This is the fixed shaft inside a crawler's bottom roller. All sizes count from mid-length, the same both ways.

- Two bronze bushes turn on it, from 16 to 46 mm, with a fitted bore of 30.01 mm.
- Loose thrust rings follow, with a 30.3 mm bore.
- Seal collars with a 28 mm bore sit from 64 to 82 mm. They must neither turn nor leak.
- The frame's side plates, 9.53 mm thick with 17.5 mm holes, stand at 82 mm once bolted up. They are welded with a gap 0.5 mm wider, and the roller's bolts draw them in. The roller goes in and out between them from below.

One roller may have to carry 23.1 kN, upwards. It runs in oil, which is filled after assembly from one end. Yearly need: 2,000.

Each bush brings 11.55 kN, 51 mm inside the plate. That is 589 N m, or 226 MPa in a 29.92 mm journal with a 9 mm bore. Quenched and tempered 42CrMo4 carries this easily and takes a hard surface for the bushes, so the shaft is turned from bar, hardened and ground.

The journal leaves 0.09 mm of running clearance. The ends step down to 28.05 mm, a press fit that holds and seals the collars. At 164 mm the shaft is as long as the gap between the bolted plates, so nothing sticks out. Once its two bolts are removed, the plates spring apart again, by up to 0.5 mm, and the roller drops straight down. Each end is tapped M16, 27 mm deep.

The oil way starts at the bottom of one of those holes. An M10 × 1 plug closes it 45 mm from the middle, underneath the bolt. A 5 mm cross hole at mid-length feeds the space between the bushes; set level, it lies on the neutral axis.

CAD program (CadQuery, mm):

```python
"""Roller shaft."""

from math import radians, tan
import cadquery as cq

INNER = 82  # half the room between the side plates
BUSH_SEAT = 42
BUSH_BORE = 30
JOURNAL_D = 29.92
SEAL_H = 11
COLLAR_SEAT = BUSH_SEAT + 2 * SEAL_H
PRESS = 0.05
SHAFT_END_D, SHAFT_TAP, SHAFT_DRILL = 28, 27, 34
ROLLER_PLUG_Z = 45
PLUG_TAP = 12
OIL_END = -4
OIL_HOLE = 5


def bored(d, z0, z1):
    """A plain cylinder on the axis, from z0 to z1."""
    return cq.Workplane("XY", origin=(0, 0, z0)).circle(d / 2).extrude(z1 - z0)


def drilled(d, mouth, bottom):
    """A hole on the axis, ending in the point of a 140 degree drill."""
    point = d / 2 * tan(radians(20)) * (1 if bottom > mouth else -1)
    return (
        cq.Workplane("XZ")
        .polyline([(0, mouth), (d / 2, mouth), (d / 2, bottom), (0, bottom + point)])
        .close()
        .revolve(360, (0, 0), (0, 1))
    )


def wheel_shaft(end, fit):
    """The journal, with a seat at each end that is so much over its bore."""
    return (
        cq.Workplane("XY")
        .cylinder(2 * end, (SHAFT_END_D + fit) / 2)
        .faces("<Z or >Z")
        .edges()
        .chamfer(1)
        .union(cq.Workplane("XY").cylinder(2 * COLLAR_SEAT, JOURNAL_D / 2))
    )


shaft = wheel_shaft(INNER, PRESS)

for way in (-1, 1):  # M16
    shaft = shaft.cut(bored(16, way * INNER, way * (INNER - SHAFT_TAP)))
    shaft = shaft.cut(drilled(14, way * INNER, way * (INNER - SHAFT_DRILL)))

shaft = shaft.cut(bored(10, ROLLER_PLUG_Z - PLUG_TAP, INNER))  # oil way, M10 x 1 for its plug
shaft = shaft.cut(drilled(9, INNER, OIL_END))
shaft = shaft.cut(cq.Workplane("YZ").circle(OIL_HOLE / 2).extrude(BUSH_BORE / 2 + 1, both=True))

result = shaft
```
